Design the sliding valve that shuts a small liquid coupling when its hose is pulled off. Zero is the shoulder it rests on when shut; plus is toward the nose.
- Bore: 6.2 mm behind zero, 4.6 mm up to +5.0, a cone to a 3.65 mm seat from +6.7 to +8.9, then a 3.1 mm mouth from +9.2 to the tip at +11.8.
- Seal: a 2 x 1 mm EPDM O-ring, tight for the first 2 mm of travel and free at 3.5 mm.
- A 2.4 mm stem pushes the front face back 3.5 mm. The hollow before the face may hold 0.01 mL.
- Spring: 5.8 mm outside, 4.4 inside, from −17.7 to −1.7, 9 to 15 N. A wall at −17.7 must stop the valve after 4 mm. The liquid's inlet is at the wall's centre, in a funnel 3 mm wide at its mouth, and must stay open.
- Liquid flows past it through at least 1.8 mm².
- Buffers, 70% ethanol, 0 to 49 °C.
- 50,000 a year.

Liquid has to run the whole length of a part that also guides, stops and seats a spring. A cross of four 0.9 mm fins does all of that and leaves four open channels. Steps in the fins make a 4.1 mm tail inside the spring, a 6.0 mm shoulder that carries the spring and lands on the stop, and a 4.4 mm guide in the throat. The tail ends 4 mm short of the rear wall. When it lands there, its fins span the funnel and leave 2.6 mm² of the mouth open.

In front, a 3.45 mm collar centres the valve in its seat. The O-ring groove is 2.05 mm in diameter and 1.4 mm wide, for about 19% squeeze. The head is 2.9 mm, so the ring stretches 45% going on, over rounded edges. The face stands 1.1 mm inside the tip, which leaves 0.009 mL in front.

It is injection moulded in PP-GF30, which withstands the buffers and ethanol. The mould parts along the axis through one pair of fins, and the other pair has 0.6° of draft. The seam crosses the neck under the ring, so flash must be kept off it.

The part in CadQuery (millimetres):

```python
"""Valve, as it stands when shut. z = 0 is 1 mm in front of the shoulder it rests on; +z is toward the nose."""

import math

import cadquery as cq

DRAFT_ANGLE = 0.6
EDGE_R = 0.15
CORNER_R = 0.3
SHOULDER_Z = -13.7  # on the coupling's outside; the shoulder that the valve rests on is at STOP_Z
MOUTH_D = 3.1
SEAT_D = 3.65
THROAT_D, THROAT_Z = 4.6, 4  # the valve's O-ring stands here when the stem has pushed it back; a 15 degree cone leads it back into the seat
CHAMBER_D, STOP_Z = 6.2, -1
CAP_L = 13.9
POCKET_Z = 8.9
PLAY, STROKE = 0.2, 4
FACE_Z, LAND = 9.7, 0.8
VALVE_GROOVE_D, VALVE_GROOVE_Z, VALVE_GROOVE_W = 2.05, 6.55, 1.4
FIN_T, TAIL_D = 0.9, 4.1
SPRING_FITTED = 16
CAP_AT = SHOULDER_Z - CAP_L
SPRING_AT = CAP_AT + POCKET_Z
SPRING_SEAT, TAIL_Z = SPRING_AT + SPRING_FITTED, SPRING_AT + STROKE


def profile(*corners):
    """Half section about z, from corners (diameter, z) or (diameter, z, radius)."""
    points = [(d / 2, z) for d, z, *_ in corners]
    section = cq.Sketch().polygon(points + points[:1])
    for d, z, *radius in corners:
        if radius:
            corner = cq.selectors.NearestToPointSelector((d / 2, z, 0))
            section = section.reset().vertices(corner).fillet(*radius)
    return section.reset()


def turned(*corners):
    """Solid of revolution about z, from the corners of its half section."""
    return cq.Workplane("XZ").placeSketch(profile(*corners)).revolve(360, (0, 0, 0), (0, 1, 0))


head_d, collar_d, guide_d, stop_d = (d - PLAY for d in (MOUTH_D, SEAT_D, THROAT_D, CHAMBER_D))
groove_end, collar_z = VALVE_GROOVE_Z + VALVE_GROOVE_W, VALVE_GROOVE_Z - LAND

# Four fins: the tail that stops on the rear wall, the spring's seat, the stop on the shoulder and the guide in the throat
root, reach = FIN_T / 2, CHAMBER_D / 2
tip = root - reach * math.tan(math.radians(DRAFT_ANGLE))
cross = (
    cq.Workplane("XY", origin=(0, 0, TAIL_Z))
    .polyline([(root, 0), (tip, reach), (-tip, reach), (-root, 0), (-tip, -reach), (tip, -reach)])
    .close()
    .extrude(collar_z - TAIL_Z)
    .union(cq.Workplane("XY", origin=(0, 0, TAIL_Z)).rect(CHAMBER_D, FIN_T).extrude(collar_z - TAIL_Z))
    .edges("|Z")
    .edges(cq.selectors.BoxSelector((-FIN_T, -FIN_T, TAIL_Z), (FIN_T, FIN_T, collar_z)))
    .fillet(CORNER_R)
)
valve = cross.intersect(
    turned((0, TAIL_Z), (TAIL_D, TAIL_Z, CORNER_R), (TAIL_D, SPRING_SEAT, EDGE_R), (stop_d, SPRING_SEAT),
           (stop_d, STOP_Z, EDGE_R), (guide_d, STOP_Z, EDGE_R), (guide_d, THROAT_Z - PLAY),
           (collar_d - PLAY, collar_z), (0, collar_z))
)
# Collar that centres it in the seat, O-ring groove and head, rounded wherever the ring passes
valve = valve.union(
    turned((0, collar_z), (collar_d, collar_z, EDGE_R), (collar_d, VALVE_GROOVE_Z, EDGE_R),
           (VALVE_GROOVE_D, VALVE_GROOVE_Z, CORNER_R), (VALVE_GROOVE_D, groove_end, EDGE_R),
           (head_d, groove_end, EDGE_R), (head_d, FACE_Z, EDGE_R), (0, FACE_Z))
)

result = valve
```
